Two of these hold the centre conductor of a 50 ohm lightning arrester, one in each connector shell, so 40,000 are needed a year. Measure from the shoulder that stops the piece in its shell.

- Shell: bore 10.00 mm, open at 14.75 mm; the shoulder's own bore is 7 mm.
- Conductor: 3.04 mm, with a 5.5 mm collar from 12.7 to 14.5 mm. The collar must rest against the insulator, which fixes the conductor lengthwise.
- The line must stay at 50 ohm beside the collar, up to 6 GHz.
- Side load from the conductor: up to 38 N, lasting for years.
- Insulates against surges of 800 V; -30 to +55 °C.
- Nothing may rattle, and no adhesive may enter the line.

With a 10 mm bore round a 3.04 mm rod, 50 ohm asks for a permittivity near 2.05. Solid PTFE has it, with low loss at 6 GHz. The piece is a plain bead, turned, drilled and parted from rod.

Interference holds it without glue: 10.08 mm outside in the 10.00 bore, and a 2.95 mm hole on the 3.04 rod. Lead-ins of 0.3 mm on the entering edge and at the hole's inner mouth start both presses.

Length is 14.5 mm. A counterbore 5.45 mm wide and 1.8 deep takes the collar flush, and its floor lands at 12.7 mm, where the conductor must stop. The shortest surface path, from the rod to the shoulder's 7 mm bore, is about 2 mm, ample for 800 V.

The side load averages about 1 MPa over 3.04 × 12.7 mm and is higher near the collar, so creep of the soft PTFE is to be tested.

CAD program (build123d, mm):

```python
"""Insulator. z = 0 is the face with the collar's counterbore; the end on the shell's shoulder, the brief's datum, is at z = 14.5."""

from build123d import *

EDGE = 0.3
PRESS = 0.05
COLLAR_D = 5.5
COLLAR_L = 1.8
INSULATOR_D = 10.08
INSULATOR_L = 14.5
INSULATOR_BORE, COLLAR_BORE = 2.95, COLLAR_D - PRESS
UP = (Align.CENTER, Align.CENTER, Align.MIN)


def rim(part, d, z):
    """The round edges of diameter d at height z."""
    return [e for e in part.edges().filter_by(GeomType.CIRCLE)
            if abs(2 * e.radius - d) < 1e-3 and (e.arc_center - Vector(0, 0, z)).length < 1e-3]


def ring(outer, inner, t, gap=0):
    """A plain ring, split if it has a gap."""
    with BuildPart() as piece:
        with BuildSketch():
            Circle(outer / 2)
            Circle(inner / 2, mode=Mode.SUBTRACT)
            if gap:
                Rectangle(outer, gap, align=(Align.MIN, Align.CENTER), mode=Mode.SUBTRACT)
        extrude(amount=t)
    return piece.part


with BuildPart() as bead:
    add(ring(INSULATOR_D, INSULATOR_BORE, INSULATOR_L))
    Cylinder(COLLAR_BORE / 2, COLLAR_L, align=UP, mode=Mode.SUBTRACT)
    chamfer(rim(bead, INSULATOR_D, INSULATOR_L) + rim(bead, INSULATOR_BORE, COLLAR_L), EDGE)  # lead-ins

result = bead.part
```
